Two red fire-extinguisher bottles stand at the back of a 1:87 bulldozer model, one on each rear shelf, so 40,000 a year are needed. The datum is a 1.8 mm hole through the 2.3 mm thick shelf. From its centre the tank's wall is 3.8 mm ahead, the shelf ends 2.3 mm behind, and on the left side a guard plate stands 2.7 mm outboard; the walkway's underside is 7.2 mm up. Each bottle has a small gas cartridge, which should face outboard on both sides. They are glued in and carry nothing.

Red on a yellow machine means either masking or a separate piece, so the bottle is moulded in red ABS and needs no paint.

One shape serves both sides. The cartridge stands beside the bottle, and the piece is symmetrical fore and aft, so half a turn puts the cartridge outboard on the other shelf. A round peg, 1.6 mm thick and 1.6 mm long, allows this.

The bottle is 4 mm across its two bands and 3.7 mm between them, so it stays on the shelf and clear of the tank. Its cap ends 6.2 mm up. The cartridge is 1.3 mm thick, centred 1.95 mm from the bottle's axis, and merges with its side. It reaches 2.6 mm outboard, 0.1 mm short of the guard plate, and its top is 7.1 mm up. The mould opens fore and aft and parts through both axes, so the round shapes release without slides.

CAD program (CadQuery, mm):

```python
"""Fire bottle."""

import cadquery as cq

BIG_PEG = 1.6

bottle_profile = (
    cq.Sketch()
    .polygon([
        (0, -1.6), (BIG_PEG / 2, -1.6), (BIG_PEG / 2, 0), (2, 0), (2, 0.6),
        (1.85, 0.7), (1.85, 3.9), (2, 4), (2, 4.6), (1.8, 4.7), (1.8, 5.7),
        (0.7, 5.8), (0.7, 6.2), (0, 6.2), (0, -1.6),
    ])
    .vertices(cq.selectors.NearestToPointSelector((1.8, 5.7, 0)))
    .fillet(0.8)
    .reset()
)
bottle = cq.Workplane("XZ").placeSketch(bottle_profile).revolve(360, (0, 0, 0), (0, 1, 0))

# gas cartridge
cartridge_profile = (
    cq.Sketch()
    .polygon([(0, 0.3), (0.65, 0.3), (0.65, 4.8), (0.5, 5), (0.5, 7.1), (0, 7.1), (0, 0.3)])
    .vertices(cq.selectors.NearestToPointSelector((0.5, 7.1, 0)))
    .fillet(0.35)
    .reset()
)
cartridge = (
    cq.Workplane("XZ", origin=(0, 1.95, 0))
    .placeSketch(cartridge_profile)
    .revolve(360, (0, 0, 0), (0, 1, 0))
)

result = bottle.union(cartridge)
```
